- Closes the underside of the short wing stub on the left of a drone's fuselage. 120 a year.
- Datum: x forward from the main axle, y left from the centre plane, z 0 at the plane where it meets the upper skin.
- Upper skin's edge in plan, front: (590, 93), (510, 125), (405, 180), (303, 250), (226, 320). Rear: (-283, 93), (-228, 125), (-178, 180), (-136, 250), (-102, 320).
- Inner side: bonded along the fuselage, whose half width is about 90 to 115 mm here.
- Outer side: a removable wing at y 320, whose underside is about 12 mm deep at its lowest.
- Inside: a 30 mm tube across at x 118, its underside at z -6.
- Inside, at the wing: a 4 mm aluminium rib from y 316 to 320, bonded to this piece, the upper skin and the tube. It holds the wing's lock.
- Wing lock: an M4 screw from below at x -20, y 304, with a 9 mm washer; its head ends at z -5. It is undone at every set-up.
- Air pressure to 1.5 kPa.

This is a shallow dish under a light air load, so it is vacuum-formed from 1.2 mm polycarbonate in a hollow tool and routed to its outline. It is also bonded to the rib that holds the wing's lock, and so shares the wing's twist with the upper skin and the tube.

Its depth blends from 14 mm near the fuselage to 11 mm at the wing, plus a small straight edge, so the wing's underside carries on with a step of only about 0.4 mm. Under the cross tube that leaves about 4 mm inside at the wing and 2 mm near the fuselage.

The inner edge is routed to the fuselage's own curve, one 0.15 mm glue line away. Near that edge the wall is 1.0 mm. The piece runs from x -250 to 560 and stops at y 319.92, just short of the wing.

At the lock screw the fairing is only about 3.5 mm deep, less than the screw's head needs. A 10 mm hole lets washer and head through, and the key reaches the screw without removing anything.

The model, in build123d:

```python
"""Root fairing left."""

import math
from bisect import bisect
from functools import cache
from build123d import *

DECK_WALL = 1.2
BOND = 0.15  # glue line between a skin and what it lies on
RIM = 0.08  # each skin ends this far from its parting
DRESSING = 0.2  # the small skins are drawn this much thinner at their routed edges
POD = [(-440, 58, -58, 8, 66), (-295, 92, -112, -5, 77), (-200, 104, -133, -16, 79), (-60, 114, -150, -30, 80), (100, 118, -156, -36, 78),
       (300, 118, -160, -41, 74), (560, 115, -166, -49, 68), (660, 111, -166, -53, 61), (755, 104, -164, -59, 48), (850, 91, -159, -68, 25),
       (900, 80, -156, -75, 8), (950, 66, -151, -84, -16), (1000, 46, -143, -97, -47), (1030, 27, -134, -108, -79), (1050, 7, -125, -118, -111)]
POD_FULLNESS = (2.4, 3)  # above and below the widest line; 2 is an ellipse
POD_DRAFT = 1.5
FIREWALL_X = -295
HATCH_X = 590
WING_Z = 27  # parting plane of wing and deck
ROOT_Y = 320
STRAKE = [(0, 860, -520, 40, 14), (93, 590, -283, 38, 14), (125, 510, -228, 37, 14), (180, 405, -178, 36, 13), (250, 303, -136, 35, 12),
          (ROOT_Y, 226, -102, 34, 11), (400, 146, -58, 34, 11)]
BLEND, BLEND_FRONT, BLEND_REAR = 27, 330, 170  # depth of the fillet between back and strakes, and the lengths over which it runs out
FAIRING_X = (-250, 560)
DRAG_PIN_X = -20
LOCK_Y = 304
PITCH = {3: 0.5, 4: 0.7, 5: 0.8, 6: 1, 8: 1.25}
Z = Vector(0, 0, 1)


def fair(rows, x):
    """The row at x, on curves that pass through the rows and never overshoot them; straight beyond the ends."""
    k = min(max(bisect([r[0] for r in rows], x) - 1, 0), len(rows) - 2)
    h = rows[k + 1][0] - rows[k][0]
    t, out = (x - rows[k][0]) / h, []
    for i in range(1, len(rows[0])):
        before, rate, after = ((rows[j + 1][i] - rows[j][i]) / (rows[j + 1][0] - rows[j][0]) for j in (max(k - 1, 0), k, min(k + 1, len(rows) - 2)))
        p, q = (2 * a * rate / (a + rate) if a * rate > 0 else 0 for a in (before, after))
        bow = h * t * (1 - t) * ((p - rate) * (1 - t) - (q - rate) * t) if 0 < t < 1 else 0
        out.append(rows[k][i] + rate * h * t + bow)
    return out


def steps(first, last, count):
    return [first + (last - first) * k / count for k in range(count + 1)]


def middle(span):
    return (span[0] + span[1]) / 2


def size(span):
    return span[1] - span[0]


def border(inside, a, b):
    """The place between a (inside) and b (outside) where inside() ends."""
    for _ in range(30):
        a, b = ((a + b) / 2, b) if inside((a + b) / 2) else (a, (a + b) / 2)
    return a


def curve(points):
    return Edge.make_spline([Vector(p) for p in points], parameters=list(range(len(points))))


def ring(*runs):
    """A closed outline of splines (lists of points) and corners (single points), joined by straight lines."""
    runs = [[Vector(p) for p in r] if isinstance(r, list) else [Vector(r)] for r in runs]
    edges = []
    for run, following in zip(runs, runs[1:] + runs[:1]):
        edges += [curve(run)] if len(run) > 1 else []
        edges += [Edge.make_line(run[-1], following[0])] if (run[-1] - following[0]).length > 1e-6 else []
    return Wire(edges)


def outline(*runs):
    """Such an outline in the XY plane, as a face that looks up."""
    face = Face(ring(*runs))
    return face if face.normal_at().Z > 0 else -face


def turned(*profile):
    """A body of revolution about Z, from corners (diameter, z) or (diameter, z, chamfer)."""
    points, out = [Vector(p[0] / 2, 0, p[1]) for p in profile], []
    for k, (p, here) in enumerate(zip(profile, points)):
        out += [here + (points[j % len(points)] - here).normalized() * p[2] for j in (k - 1, k + 1)] if len(p) > 2 else [here]
    return Solid.revolve(Face(Wire.make_polygon(out)), 360, Axis.Z)


def hole(at, along, d, depth, kind="drill", blind=False):
    """A hole for the drill jig or the mill: drill, ream or tap, from its mouth; depth is that of the full diameter."""
    return dict(at=Vector(at), along=Vector(along).normalized(), d=d, depth=depth, kind=kind, blind=blind)


def point_length(d):
    return d / 2 / math.tan(math.radians(59))


def drill(holes):
    """Cuts holes from the part in hand. A blind thread has three pitches of core hole under it."""
    for h in holes:
        d, depth = h["d"], h["depth"]
        core, floor = (d - PITCH[d], depth + 3 * PITCH[d]) if h["kind"] == "tap" else (d, depth)
        end = [(core, depth)] * (core < d) + [(core, floor)] * (core < d) + [(0, floor + point_length(core))] if h["blind"] else [(0, depth)]
        add(Location(Plane(h["at"], z_dir=h["along"])) * turned((0, -2), (d, -2), (d, depth), *end), mode=Mode.SUBTRACT)


def pod_row(x, inset=0):
    """Half width, bottom, widest line and top of the fuselage, or of a surface that far inside it."""
    row, ahead = fair(POD, x), fair(POD, x + 1)
    half, bottom, top = (inset * math.hypot(1, ahead[i] - row[i]) for i in (0, 1, 3))
    return row[0] - half, row[1] + bottom, row[2], row[3] - top


def pod_point(row, angle):
    """y and z on a section, from its top (0) over its left side to its bottom (180)."""
    half, bottom, mid, top = row
    s, c = math.sin(math.radians(angle)), math.cos(math.radians(angle))
    n, high = (POD_FULLNESS[0], top - mid) if c > 0 else (POD_FULLNESS[1], mid - bottom)
    r = (abs(s) ** n + abs(c) ** n) ** (-1 / n)
    return half * r * s, mid + r * c * (high - math.tan(math.radians(POD_DRAFT)) * half * r * abs(s))


def pod_angle(row, z):
    return border(lambda a: pod_point(row, a)[1] > z, 0, 180)


def pod_width(x, z, inset=0):
    row = pod_row(x, inset)
    return pod_point(row, pod_angle(row, z))[0]


def upper_shape(s):
    """The upper line of every aerofoil, 1 at its crest; s runs from 0 at the leading edge to 1."""
    return 1.5 * math.sqrt(3 * s) * (1 - s) if 0 < s < 1 else 0


def lower_shape(s):
    return math.sqrt(5 * s) * (1.25 * (1 - s)) ** 2 if 0 < s < 1 else 0


def strake_height(x, y, upper=True):
    """Height of the deck above the parting, or depth of the fairing below it."""
    le, te, above, below = fair(STRAKE, abs(y))
    s, edge = (le - x) / (le - te), DECK_WALL + BOND
    if not upper:
        return edge + below * lower_shape(s)
    fade = math.sin(math.pi / 2 * max(min((HATCH_X - x) / BLEND_FRONT, (x - FIREWALL_X) / BLEND_REAR, 1), 0))
    half, _, mid, top = fair(POD, x)
    n, y, blend = POD_FULLNESS[0], abs(y) / (1 + 0.4 * fade ** 2), BLEND * math.sqrt(fade) + 4
    back = mid + (top - mid - math.tan(math.radians(POD_DRAFT)) * y) * max(1 - (y / half) ** n, 0) ** (1 / n) - WING_Z
    back = max(back, 0) if abs(back) > blend else (back + blend) ** 2 / (4 * blend)
    shelf = edge + fade * above * upper_shape(s)
    return shelf + back * (1 - shelf / (top - WING_Z))


def strake_inner(x, y, upper=True, inset=DECK_WALL + BOND):
    """The same for a surface that lies inset inside."""
    z = strake_height(x, y, upper)
    dx, dy = z - strake_height(x + 0.1, y, upper), z - strake_height(x, abs(y) + 0.1, upper)
    slope = math.hypot(dx, dy) or 1
    return min(strake_height(x + inset * math.sin(a) * dx / slope, abs(y) + inset * math.sin(a) * dy / slope, upper) - inset * math.cos(a) for a in steps(0, math.pi / 2, 6))


def strake_width(x):
    if x >= HATCH_X or x <= FIREWALL_X:
        return pod_width(x, WING_Z)
    width = border(lambda y: fair(STRAKE, y)[1] < x < fair(STRAKE, y)[0], 0, 2 * ROOT_Y)
    return width if width < ROOT_Y else ROOT_Y + 50 * math.tanh((width - ROOT_Y) / 50)


def strake_arch(x, upper, inset=0):
    """The section of the deck from rim to rim, or of the left fairing from inside the fuselage to its rim."""
    width = strake_width(x) - inset * math.hypot(1, (strake_width(x + 2) - strake_width(x - 2)) / 4)
    first, angles = (0, steps(-1.5, 1.5, 30)) if upper else (80, steps(0, 1.45, 12))
    places = [first + (width - first) * math.sin(a) / math.sin(angles[-1]) for a in angles]
    high = [max(strake_inner(x, y, upper, inset - DRESSING * (not upper and y < 140)), 0.5) if inset else strake_height(x, y, upper) for y in places]
    high = [DECK_WALL + BOND - inset / 2 if abs(y) > width - 0.01 else z for y, z in zip(places, high)]
    return [(x, y, z if upper else -z) for y, z in zip(places, high)]


def strake_stations(upper):
    first, last = (FIREWALL_X, HATCH_X) if upper else FAIRING_X
    return steps(first - 1, last + 1, 42 if upper else 34)


def strake_skin(upper):
    """The deck, or the left fairing under it, before it is trimmed."""
    def section(x):
        outer, inner = strake_arch(x, upper), strake_arch(x, upper, DECK_WALL)
        rim = lambda k: [(x, line[k][1], RIM if upper else -RIM) for line in (outer, inner)]
        return ring(outer, *rim(-1), inner[::-1], *(rim(0)[::-1] if upper else []))
    return Solid.make_loft([section(x) for x in strake_stations(upper)])


def fairing_edge():
    """The fairing's inner edge in plan, a glue line off the fuselage's side."""
    def y_at(x):
        return border(lambda y: y < pod_width(x, WING_Z - strake_height(x, y, False)) + BOND, 60, 130)
    return [(x, y_at(x)) for x in steps(FAIRING_X[0] - 10, FAIRING_X[1] + 10, 32)]


def fairing_holes(side=1):
    return [hole((DRAG_PIN_X, side * LOCK_Y, -6), Z, 10, 6)]


@cache
def make_root_fairing_left():
    edge = fairing_edge()
    with BuildPart() as fairing:
        add(strake_skin(False))
        with BuildSketch(Plane.XY.offset(-30)):
            add(outline(edge, (edge[-1][0], 400), (edge[0][0], 400)))
            with Locations((middle(FAIRING_X), 0)):
                Rectangle(size(FAIRING_X), 2 * (ROOT_Y - RIM), mode=Mode.INTERSECT)
        extrude(amount=40, mode=Mode.INTERSECT)
        drill(fairing_holes())
    return fairing.part


result = make_root_fairing_left()
```
